Between two bending magnets the proton beam flies straight for over 4 m, and most of that way needs a vacuum pipe. Both ends carry DN63 CF weld flanges whose outer faces are 3835.6 mm apart. Each flange has a socket of 60.4 mm, which stops 10 mm behind its face.

Counting from the first face, five split focusing magnets clamp round the pipe at 340, 1240, 1940, 2640 and 3340; their seats are made for 60.3 mm. At 790 a pump's stub, 35 mm inside, is welded onto the side. The beam needs 50 mm clear. Outside is normal air, inside high vacuum, and the magnets' field must pass through undisturbed. We build three a year.

The flange sockets and the magnets' seats both ask for 60.3 mm outside, which is a standard pipe size, so I saw it from stock. Ordinary pipe may be some 0.3 mm over or under, though, and the sockets leave only 0.1. And a pipe under 60.3 would lie loose in the magnets, which have to clamp it. So I order it picked, or centreless-ground from pipe that is over size, to between 60.3 and 60.35 mm, all round and over its whole length. Stainless 304 is practically non-magnetic, welds cleanly to the flanges and outgasses little.

A 2 mm wall leaves 56.3 mm for the beam, 6 more than it needs. Against outside pressure that is ample: a long tube of this size buckles at about 2E/(1 - ν²) x (t/D)³ = 16 N/mm², and the air presses with 0.1.

The length is 3835.6 less 10 at each end, so 3815.6 mm, and the tube bottoms in both sockets. The only other feature is the pump's port, a 25 mm hole 780 mm from the first end. It is smaller than the stub's 35 mm bore, so the stub's weld runs on whole pipe wall.

The model, in CadQuery:

```python
"""Drift tube."""

from math import sqrt
import cadquery as cq

RHO = 1400
EXIT_R = 2500
PIPE_D = 60.3
PIPE_WALL = 2
PIPE_INSET = 10
BELLOWS_FROM = 160
BELLOWS_L = 100
PUMP_AT = 1050
PUMP_PORT = 25
ACROSS_LINE = sqrt(0.5)
DRIFT = (EXIT_R + RHO * ACROSS_LINE - RHO * (1 - ACROSS_LINE)) / ACROSS_LINE
DRIFT_FROM = BELLOWS_FROM + BELLOWS_L

bore = PIPE_D - 2 * PIPE_WALL
z0 = PIPE_INSET
z1 = DRIFT - 2 * DRIFT_FROM - PIPE_INSET

pump_port = (
    cq.Workplane("YZ", origin=(0, 0, PUMP_AT - DRIFT_FROM))
    .circle(PUMP_PORT / 2)
    .extrude(PIPE_D)
)

result = (
    cq.Workplane("XY", origin=(0, 0, z0))
    .circle(PIPE_D / 2)
    .circle(bore / 2)
    .extrude(z1 - z0)
    .cut(pump_port)
)
```
